This is the lower half of a lift-out rack for 120 round-bottomed tubes, 12 to 18 mm in diameter, ten across and twelve deep at 19.2 mm pitch. Datum: middle of the rack, on the machine's steel floor.

- Two fixed pegs at x ±116, y 0: 13 mm in diameter up to z 12.6, then tapering to 3 mm at z 23.6. They should find the rack by themselves.
- The floor's sides fold in to x ±128.5, up to z 10.8; the front edge is as high, from 118 mm ahead of the middle, or from 91 mm beyond x ±104.
- Behind, screw lugs 9.5 mm high begin 118 mm from the middle.
- The lid, 274.4 × 247.4 mm, lies at z 84.8; its skirt, 270.5 × 243.5 mm, reaches 11 mm down. Its four tongues, at x ±116, y ±86.4, are 14 mm wide and 18 mm long; their barbs face outward and catch 13.4 mm down.

Filled tubes weigh 7 kg together. The rack is washed, and sees solvents and cold rooms. 600 a year.

120 tube feet to centre, in something that is washed and wetted with solvent, point to one polypropylene moulding with 2 mm walls.

Under each opening the floor dips into a seat with 45° flanks, which centres any round bottom from 12 to 18 mm. The tub stands on these seats, so each tube's 0.6 N goes straight into the steel and the floor between isn't bent. Carried full, the floor does hang free, and its sag has to be tested.

The middle, 200 × 234 mm, sinks between the folded sides and behind the front edge. The rim round it stays at z 11.1, 0.3 mm above them.

Two tapered sockets find the pegs from 5 mm aside. One is round and the other a slot along x, so the tub may shrink in the cold. Four hollow towers rise beside the tubes; a slot in each top takes a tongue, and the barb catches beneath. They are open below, so plain pins in the mould form them.

In the machine no finger gets under the rim, and two hands would have to squeeze smooth ends: at a friction of 0.3 that takes 69 N / (2 × 0.3) = 115 N from each hand for the tubes alone, and more when the tub is wet. So each end has a lip along its top edge, 12 mm out, 100 mm long and 2 mm thick, with its upper face at z 84.8; the mould needs no slide for it. Half the tubes' weight, even at the lip's outer edge, bends its root with 34.5 N × 12 mm / (100 × 2² / 6 mm³) = 6.2 MPa; polypropylene yields at about 30.

The part in CadQuery (millimetres):

```python
"""Rack tub."""

import math
import cadquery as cq

THIN = 1.2
PP_WALL = 2.0
DRAFT = math.tan(math.radians(0.6))
SIDES = (-1, 1)
FOOT_H = 9
BASE_TOP = 21
FLOOR = FOOT_H + THIN
RACK_W = 275
RACK_D = 248
RACK_TOP = 98
RACK_R = 3
RACK_LID_T = 3
COLUMNS = 10
ROWS = 12
TUBE_PITCH = 19.2
TUB_LEDGE = BASE_TOP + 0.3
WELL_W, WELL_D, DECK = 200, 234, 7  # the tub's floor sinks into the base
SEAT_TIP, SEAT_FLOOR = 5, 1.5  # a 45 degree seat centres the foot of each tube; the tub stands on the seats
RACK_CONE_X, RACK_CONE_D, RACK_CONE_TIP, RACK_CONE_H = 116, 13, 3, 11  # two cones find the rack from 5 mm aside
RACK_CONE_FOOT = TUB_LEDGE + 1.5 - FLOOR
SOCKET_PLAY = 0.2
SOCKET_SLOT = 3
TONGUE_X = 116
TONGUE_Y = 4.5 * TUBE_PITCH
TONGUE_W = 14
CATCH_DEPTH = 13.5
TOWER, TOWER_TAPER, TOWER_SLOT = (18, 26), 0.06, (3.5, TONGUE_W + 1.5)  # the room in a tower, and the slot in its top
TUB_LIP = (12, 100, 2)  # the rack is lifted by a lip on each end: its reach, length and thickness
TUBES = [((i - (COLUMNS - 1) / 2) * TUBE_PITCH, (j - (ROWS - 1) / 2) * TUBE_PITCH) for j in range(ROWS) for i in range(COLUMNS)]


def drafted(origin, size, length, r, slope=DRAFT, edge=0):
    """A block that narrows with draft as it leaves the origin's level; edge rounds the underside of a hanging block."""
    shrink = 2 * slope * abs(length)
    near = cq.Sketch().rect(*size).vertices().fillet(r)
    far = cq.Sketch().rect(size[0] - shrink, size[1] - shrink).vertices().fillet(r)
    block = (
        cq.Workplane("XY", origin=origin)
        .placeSketch(near, far.moved(cq.Location((0, 0, length))))
        .loft(ruled=True)
    )
    return block.faces("<Z").edges().fillet(edge) if edge else block


TUB_H = RACK_TOP - RACK_LID_T - FLOOR
TONGUES = [(i, j * TONGUE_Y) for i in SIDES for j in SIDES]  # left or right, and y


def cone_socket(body, x, slot, wall):
    """Cuts the room for a rack locator, or with wall that of the hump over it."""
    grown = 2 * (SOCKET_PLAY + 1.1 * wall)
    levels = [
        (TUB_LEDGE - FLOOR - 1, RACK_CONE_D + grown + 0.1),
        (RACK_CONE_FOOT + wall / 2, RACK_CONE_D + grown),
        (RACK_CONE_FOOT + RACK_CONE_H + 0.5 + wall, RACK_CONE_TIP + grown - wall / 2),
    ]
    sections = []
    for z, d in levels:
        section = cq.Sketch().slot(slot, d) if slot else cq.Sketch().circle(d / 2)
        sections.append(section.moved(cq.Location((0, 0, z))))
    return body.cut(cq.Workplane("XY", origin=(x, 0, 0)).placeSketch(*sections).loft(ruled=True))


def tub_body(wall=0.0):
    """The tub's outside, or with wall its inside; the origin is under the middle of its floor."""
    ledge, deck, floor = TUB_LEDGE - FLOOR + wall, DECK - PP_WALL + wall, SEAT_FLOOR * wall / PP_WALL
    tip = SEAT_TIP / 2 + (PP_WALL - wall) * math.sqrt(2) - (SEAT_FLOOR - floor)
    body = drafted((0, 0, TUB_H), (RACK_W - 2 * wall, RACK_D - 2 * wall), ledge - TUB_H, RACK_R - wall, edge=2.4 - wall)
    well = drafted((0, 0, ledge), (WELL_W - 2 * wall, WELL_D - 2 * wall), deck - ledge, RACK_R - wall, edge=2.4 - wall)
    body = body.union(well)
    body = cone_socket(body, -RACK_CONE_X, 0, wall)
    body = cone_socket(body, RACK_CONE_X, SOCKET_SLOT, wall)  # a slot lets the tub shrink and grow
    for s, y in TONGUES:
        body = body.cut(
            drafted(
                (s * (TONGUE_X - 0.5), y, ledge - 1),
                [side + 2 * wall for side in TOWER],
                TUB_H - CATCH_DEPTH + wall - ledge + 1,
                1 + wall,
                slope=TOWER_TAPER,
            )
        )
    seat = cq.Solid.makeCone(tip, tip + deck - floor, deck - floor)
    seats = (
        cq.Workplane("XY", origin=(0, 0, floor))
        .pushPoints(TUBES)
        .eachpoint(lambda loc: seat.moved(loc), useLocalCoordinates=True)
    )
    return body.union(seats)


slots = [(s * (TONGUE_X + 0.1 - TOWER_SLOT[0] / 2), y) for s, y in TONGUES]
reach, length, thick = TUB_LIP
# one plate; the tub's inside, cut next, leaves a lip on each end
lip = drafted((0, 0, TUB_H), (RACK_W + 2 * reach, length), -thick, 5, edge=0.6)
catches = (
    cq.Workplane("XY", origin=(0, 0, TUB_H - CATCH_DEPTH))
    .pushPoints(slots)
    .rect(*TOWER_SLOT)
    .extrude(PP_WALL)
    .edges("|Z")
    .fillet(0.5)
)
tub = tub_body().union(lip).cut(tub_body(PP_WALL)).cut(catches)

result = tub
```
